- Joins a hanging arm to the shaft above it, and splits the air supply.
- Datum: centre of the top face; x runs toward the arm's nose.
- Above: an 80 mm shaft foot with a 23.9 mm pilot, 5 long, an O-ring 19 × 2.5 under it, and eight M8 threads at (±25.2, ±19.7) and (±13.0, ±29.2). Air arrives on the axis.
- Both sides: steel cheeks, 10 thick and 100 wide, inner faces 120 mm apart. Seen from outside (right, up), each has M12 screw holes at (27, -14) and (-27, -50), and 12 mm dowels, 30 long, at (-27, -14) and (27, -50).
- Air leaves forward, and through a 24 mm opening in the +y cheek at height -34; both tubes use G1/4 fittings.
- The arm's roof is 92 mm below; screws are driven from there.
- Tilting 1.1 kN m about y; 1.4 kN hanging.
- 120 a year, indoors.

Everything here is holes in three directions, so a solid milled block is the simplest form: 100 × 119.7 × 66 mm in S355. The 0.3 mm of side play and a 2 mm chamfer on the lower edges let it drop between the welded cheeks. It leaves 26 mm above the arm's roof for the screw heads.

The dowels carry the tilting, not friction. Each cheek takes 0.55 kN m on a pair 65 mm apart, which is 8.5 kN a dowel, or 75 MPa in shear. Their holes are reamed through cheek and block together, once the cheeks are welded on; reamed apart, they would not line up. The M12 screws clamp.

The eight foot screws pass right through in 9 mm holes. An 8 mm air drilling comes down the axis and meets two level ones, which run out between the screw holes with 4.5 mm of metal at the closest. The 7 mm deep seat on top leaves 2 mm for the 2.5 mm O-ring, so it is squeezed when the foot is drawn down.

CAD program (CadQuery, mm):

```python
"""Neck block."""

import math
import cadquery as cq

# thread: d, pitch, core
M12 = (12, 1.75, 10.2)
G14 = (13.157, 1.337, 11.8)  # ISO 228 air ports
CLEAR = {4: 4.5, 5: 5.5, 6: 6.6, 8: 9, 10: 11, 12: 13.5, 20: 22}
PORT_DEPTH, REAM_SHORT = 12, 1
ELBOW_FOOT_PCD = 64
ELBOW_FOOT_ANGLES = (38, 66)  # a key reaches these screws through the arm's roof
ELBOW_PILOT_D = 24
NECK_L = 100
NECK_H = 66
CHEEK_T = 10
CHEEK_SCREW_X = 27
CHEEK_SCREW_Z = (-14, -50)
DOWEL_D, DOWEL_L = 12, 30
NECK_PLAY = 0.3
NECK_LEAD_IN = 2
NECK_PORT_Z = -34
NECK_SEAT_DEPTH = 7
ARM_W = 120


def polar(radius, angle):
    return radius * math.cos(math.radians(angle)), radius * math.sin(math.radians(angle))


def tap_hole(body, points, thread, tapped, depth=None):
    d, pitch, core = thread
    return (
        body.pushPoints(points).hole(core, depth or tapped + 3 * pitch)
        .pushPoints(points).hole(d, tapped)
    )


FOOT_PAIR = [polar(ELBOW_FOOT_PCD / 2, angle) for angle in ELBOW_FOOT_ANGLES]
FOOT_HOLES = [(i * x, j * y) for i in (1, -1) for j in (1, -1) for x, y in FOOT_PAIR]
NECK_W = ARM_W - NECK_PLAY  # its sides and the cheeks' inner faces are left bare
CHEEK_SCREWS = list(zip((CHEEK_SCREW_X, -CHEEK_SCREW_X), CHEEK_SCREW_Z))  # as seen from outside; dowels stand on the other diagonal
CHEEK_DOWELS = [(-x, z) for x, z in CHEEK_SCREWS]
DOWEL_DEPTH = DOWEL_L - CHEEK_T + 2
PORT = [(0, NECK_PORT_Z)]

part = (
    cq.Workplane("XY")
    .box(NECK_L, NECK_W, NECK_H)
    .translate((0, 0, -NECK_H / 2))
    .edges("|X and <Z")
    .chamfer(NECK_LEAD_IN)
)

# from the top
part = (
    part.copyWorkplane(cq.Workplane("XY"))
    .pushPoints([(0, 0)]).hole(ELBOW_PILOT_D, NECK_SEAT_DEPTH)  # the spindle's pilot and O-ring
    .pushPoints([(0, 0)]).hole(8, 6 - NECK_PORT_Z)
    .pushPoints(FOOT_HOLES).hole(CLEAR[8])
)

# air port in the +x end
part = part.copyWorkplane(cq.Workplane("YZ", origin=(NECK_L / 2, 0, 0)))
part = tap_hole(part, PORT, G14, PORT_DEPTH, 15)
part = part.pushPoints(PORT).hole(8, NECK_L / 2)

# the two sides, each drawn as seen from outside
for side in (1, -1):
    plane = cq.Plane(origin=(0, side * NECK_W / 2, 0), xDir=(-side, 0, 0), normal=(0, side, 0))
    part = part.copyWorkplane(cq.Workplane(plane))
    if side == 1:  # behind the opening in the +y cheek
        part = tap_hole(part, PORT, G14, PORT_DEPTH, 15)
        part = part.pushPoints(PORT).hole(8, NECK_W / 2)
    part = tap_hole(part, CHEEK_SCREWS, M12, 18)
    part = (
        part.pushPoints(CHEEK_DOWELS).hole(DOWEL_D - 0.2, DOWEL_DEPTH)
        .pushPoints(CHEEK_DOWELS).hole(DOWEL_D, DOWEL_DEPTH - REAM_SHORT)
    )

result = part
```
